A sliding carriage needs a hard stop that holds a rubber buffer out from its end post. Please design the piece between post and buffer; one per machine, 40 a year.

All lengths run from the post's face, along the stop's axis. The post is 12 mm thick with an M6 thread through it. Guide rods of 12 mm run parallel to the axis, 19 mm above and 19 mm below it. On each rod a collar of 22 mm diameter fills the first 12 mm from the post, so only 16 mm is free between the collars. The buffer is 20 mm in diameter and 5 mm thick, with an M6 stud 8 mm long. Its front must stand at 43 mm.

The carriage arrives at up to 105 mm/s and can then push with 140 N. The stop is fitted after the rods and collars, with an open spanner.

The buffer's front belongs at 43 mm and the rubber is 5 thick, so the stem is 38 mm long. It is turned from 19 mm hexagon bar, but these flats are of no use to the spanner: the rods leave only 3.5 mm beside them, and the jaws of a 19 mm open spanner are about 10 mm wide. So the stem has six milled flats, 8 mm across, from 13 to 22 mm from the post's face; the head of an 8 mm spanner is about 19 mm wide and goes in between the rods, which are 26 mm apart. The 19 mm hexagon's corners stay 2 mm clear of the rods.

The hexagon would not pass between the collars, so the first 13 mm is a 15 mm neck, with 0.5 mm to spare on each side and 1 mm beyond the collars' ends.

At the post end an M6 stud, 11 mm long, reaches nearly through the 12 mm post. A relief of 4.6 mm diameter lets the neck's shoulder seat flat, so the push goes into the post's face and not through the thread. The other end is tapped 10 mm deep for the 8 mm stud. Free-cutting steel is enough: 140 N on even the relief's section is 8 MPa.

CAD program (CadQuery, mm):

```python
"""Buffer stem."""

from math import cos, radians, tan
import cadquery as cq

TAP_DRILL = {3: 2.5, 4: 3.3, 5: 4.2, 6: 5}
POINT = 118  # drill point
STEM_L = 38
STEM_FLATS, STEM_NECK_D, STEM_NECK, STEM_STUD, STEM_RELIEF, STEM_RELIEF_D = 19, 15, 13, 11, 2, 4.6
STEM_THREAD, STEM_DRILL = 10, 14
SPANNER_FLATS, SPANNER_L = 8, 9  # milled next to the neck, for an open spanner between the rods


def blind_hole(d, depth, core, core_depth):
    """A tapped or reamed hole down from z = 0, with its deeper core hole and the drill's point."""
    tip = core_depth + core / 2 / tan(radians(POINT / 2))
    return (
        cq.Workplane("XZ")
        .polyline([(0, 0), (d / 2, 0), (d / 2, -depth), (core / 2, -depth), (core / 2, -core_depth), (0, -tip)])
        .close()
        .revolve(360, (0, 0, 0), (0, 1, 0))
    )


neck = STEM_NECK_D / 2
stem = (
    cq.Workplane("XZ")
    .polyline([(0, -STEM_STUD), (2, -STEM_STUD), (3, 1 - STEM_STUD), (3, -STEM_RELIEF), (STEM_RELIEF_D / 2, -STEM_RELIEF),
               (STEM_RELIEF_D / 2, 0), (neck, 0), (neck, STEM_NECK), (0, STEM_NECK)])
    .close()
    .revolve(360, (0, 0, 0), (0, 1, 0))
)
spanner = (
    cq.Workplane("XY", origin=(0, 0, STEM_NECK))
    .polygon(6, SPANNER_FLATS / cos(radians(30)))
    .extrude(SPANNER_L)
)
head = (
    cq.Workplane("XY", origin=(0, 0, STEM_NECK + SPANNER_L))
    .polygon(6, STEM_FLATS / cos(radians(30)))
    .extrude(STEM_L - STEM_NECK - SPANNER_L)
)

result = (
    stem.union(spanner)
    .union(head)
    .cut(blind_hole(6, STEM_THREAD, TAP_DRILL[6], STEM_DRILL).translate((0, 0, STEM_L)))
)
```
